Inside the rotating forearm cover of an exhibition robot sits a fixed core that holds the wrist motor and the cover's bearings. Datum: its seat on the elbow side.
- Seat: a recess 48 mm across and 1 mm deep, with four M3 threads on a 41 mm circle.
- Root bearing 30 x 42 x 7, from 8 to 15 mm; it must take a pull on the hand.
- Tip bearing 25 x 32 x 4, from 80 to 84 mm.
- Motor: 22 mm diameter, 73 mm long, front face at 81 mm, 8 mm pilot, three M3 threads on a 17 mm circle. Its plugs face the seat.
- A flat read head lies 3 mm above the seat, beyond 16 mm radius. Its socket, 4.6 mm wide, hangs 1.8 mm lower and is plugged from the axis.
- The cover's bore narrows from 50 mm at 16 mm to 32 mm at 80 mm.
- Push on the hand: 200 N sideways, 114 mm from the seat.

The two bearings and the motor share one axis, so the core is a turned 6061 tube with all seats cut to that axis. The bore is 22.5 mm for the motor, and the outside 27 mm between the bearings.

A 200 N push at the hand puts 200 x 102.5 / 70.5 = 291 N on the tip bearing. That bends the tube with 18 N m where it leaves the root journal. Its modulus is 1,000 mm³, so the stress is 18 MPa.

The root bearing sits against a 32 mm shoulder, and a snap ring groove behind it takes the pull. The tip end is a 3 mm wall with the motor's pilot hole and countersunk screws. At the seat, a 3 mm flange takes four countersunk M3. An 8 x 4 mm slot, open underneath, lets the read head's socket hang in the flange, so its lead can be plugged before the core is mounted.

The part in CadQuery (millimetres):

```python
"""Forearm frame. z = 0 is the elbow's axis and z runs toward the hand; the seat lies at z = 66."""

import math
import cadquery as cq

PLAY = 0.04                            # comes off every spigot that slips into a bore
TIGHT = 0.01                           # interference of a bearing on its shaft (k6) and in its housing (N7); a shoulder locates each
CLEAR = {2.5: 2.9, 3: 3.4, 4: 4.5, 5: 5.5, 6: 6.6}
SINK = {3: 6.8, 4: 9.1, 6: 13.5}       # ISO 10642 countersinks
RING_30 = (29.2, 1.6)                  # groove diameter, groove width


def journal(bearing):
    return bearing[0] + TIGHT


def ring_groove(d, ring_size, z):
    """Corners of the groove for a snap ring in a shaft of diameter d, from z upward."""
    groove, wide = ring_size
    return [(d, z), (groove, z), (groove, z + wide), (d, z + wide)]


def broken(points):
    """Corners (diameter, z[, chamfer]) of a turned outline with their chamfers laid in."""
    out = []
    for k, p in enumerate(points):
        if len(p) == 2:
            out.append(p)
            continue
        for q in (points[k - 1], points[(k + 1) % len(points)]):
            f = p[2] / math.hypot((q[0] - p[0]) / 2, q[1] - p[1])
            out.append((p[0] + f * (q[0] - p[0]), p[1] + f * (q[1] - p[1])))
    return out


WRIST_MOTOR_PILOT, WRIST_MOTOR_PCD, WRIST_MOTOR_COUNT = 8, 17, 3
CUFF_TOP, FRAME_FLANGE_D, FRAME_PCD, FRAME_END = 67, 48, 41, 150
WRIST_BEARING, WRIST_BEARING_Z, TIP_BEARING = (30, 42, 7), 74, (25, 32, 4)
TIP_BEARING_Z = FRAME_END - TIP_BEARING[2]
SENSOR_WAY_W, SENSOR_WAY_TOP = 8, 70
FOREARM_FRAME = [(22.5, CUFF_TOP - 1, 0.5), (FRAME_FLANGE_D - PLAY, CUFF_TOP - 1, 0.3), (FRAME_FLANGE_D - PLAY, CUFF_TOP + 2), (32, CUFF_TOP + 2),
                 (32, WRIST_BEARING_Z), (journal(WRIST_BEARING), WRIST_BEARING_Z),
                 *ring_groove(journal(WRIST_BEARING), RING_30, WRIST_BEARING_Z + WRIST_BEARING[2]), (journal(WRIST_BEARING), WRIST_BEARING_Z + 11, 0.5),
                 (27, WRIST_BEARING_Z + 11), (27, TIP_BEARING_Z), (journal(TIP_BEARING), TIP_BEARING_Z), (journal(TIP_BEARING), FRAME_END, 0.3),
                 (WRIST_MOTOR_PILOT, FRAME_END), (WRIST_MOTOR_PILOT, FRAME_END - 3), (22.5, FRAME_END - 3)]

sensor_way = cq.Workplane("XY").box(FRAME_FLANGE_D, SENSOR_WAY_W, SENSOR_WAY_TOP, centered=(False, True, False))

frame = (
    cq.Workplane("XZ")
    .polyline([(d / 2, z) for d, z in broken(FOREARM_FRAME)])
    .close()
    .revolve(360, (0, 0, 0), (0, 1, 0))
    .cut(sensor_way)
)
frame = (
    frame.copyWorkplane(cq.Workplane("XY", origin=(0, 0, CUFF_TOP + 2)))
    .polarArray(FRAME_PCD / 2, 45, 360, 4)
    .cskHole(CLEAR[3], SINK[3], 90)
)
frame = (
    frame.copyWorkplane(cq.Workplane("XY", origin=(0, 0, FRAME_END)))
    .polarArray(WRIST_MOTOR_PCD / 2, 0, 360, WRIST_MOTOR_COUNT)
    .cskHole(CLEAR[3], SINK[3], 90, depth=3)
)

result = frame
```
